- Keeps the winding of a small 12 V fan motor off its iron core and holds the wire in place. Two make a set, one from each face of the core.
- Datum: the core's axis and mid-plane.
- Core: 4.0 thick; ring of 12.5 outside diameter; four poles 3.5 wide; pole shoes begin at a radius of 12.4.
- Each pole takes 220 turns of 0.13 mm enamelled wire, wound by machine over both halves.
- Two 1 mm knurled pins carry the wire's ends to a circuit board. They stand at a radius of 8.3, at 45° and 135°.
- Room: 7 mm to each side of the mid-plane.
- Warm, up to about 85 °C.
- 200,000 a year.

One shape serves both faces if it is a half former that meets its twin at the mid-plane. It is moulded in PA6, which insulates, takes the heat and is tough enough for pressed-in pins.

Each half has a pocket 2 mm deep and 3.6 wide over every pole, with walls of 0.7 between iron and wire. The wire lies between an inner block, 14.6 square, and an outer cheek at a radius of 10.7. That leaves 3.4 along the pole and 1.7 in height. The 220 turns hold 2.9 mm² of copper in that 5.8 mm², about half, which a machine can wind.

The cheeks' corners reach a radius of 12.2 and so stay inside the pole shoes. The half is 4.6 high in all. Pin holes of 0.95 lie in the block's corners, where there is most plastic. There are four, so the part fits in any of its four positions.

The part in CadQuery (millimetres):

```python
"""Insulator. Half of the coil former; z = 0 is the middle of the stator."""

import cadquery as cq

STATOR_R = 14
STATOR_RING = 12.5
LAMINATION_T = 0.5
LAMINATIONS = 8
POLES = 4
POLE_W = 3.5
STATOR_H = LAMINATIONS * LAMINATION_T
LINER, COIL_FROM, COIL_TO, COIL_T = 0.7, 7.3, 10.7, 1.7
PIN_D = 1
PIN_R = 8.3
PIN_ANGLES = (45, 135)

deck, cheek = STATOR_H / 2 + LINER, STATOR_H / 2 + LINER + COIL_T + 0.2

arm_l, arm_w = 2 * (COIL_TO + 0.4), POLE_W + 2 * LINER + 0.1
arms = (
    cq.Workplane("XY").rect(arm_l, arm_w).extrude(deck)
    .union(cq.Workplane("XY").rect(arm_w, arm_l).extrude(deck))
)

hub_profile = cq.Sketch().rect(2 * COIL_FROM, 2 * COIL_FROM).vertices().fillet(1)
hub = cq.Workplane("XY").placeSketch(hub_profile).extrude(cheek, taper=0.6)
cheeks = (
    cq.Workplane("XY")
    .polarArray(COIL_TO + 0.4, 0, 360, POLES)
    .rect(0.8, POLE_W + 2 * (LINER + COIL_T))
    .extrude(cheek, taper=0.6)
)

slots = (
    cq.Workplane("XY").rect(2 * STATOR_R, POLE_W + 0.1).extrude(STATOR_H / 2)
    .union(cq.Workplane("XY").rect(POLE_W + 0.1, 2 * STATOR_R).extrude(STATOR_H / 2))
)
bore = cq.Workplane(obj=cq.Solid.makeCone(STATOR_RING / 2 + 0.05, STATOR_RING / 2 + 0.11, cheek))
pins = (
    cq.Workplane("XY")
    .polarArray(PIN_R, PIN_ANGLES[0], 360, POLES)
    .circle(PIN_D / 2 - 0.025)
    .extrude(cheek)
)

result = arms.union(hub).union(cheeks).cut(slots).cut(bore).cut(pins)
```
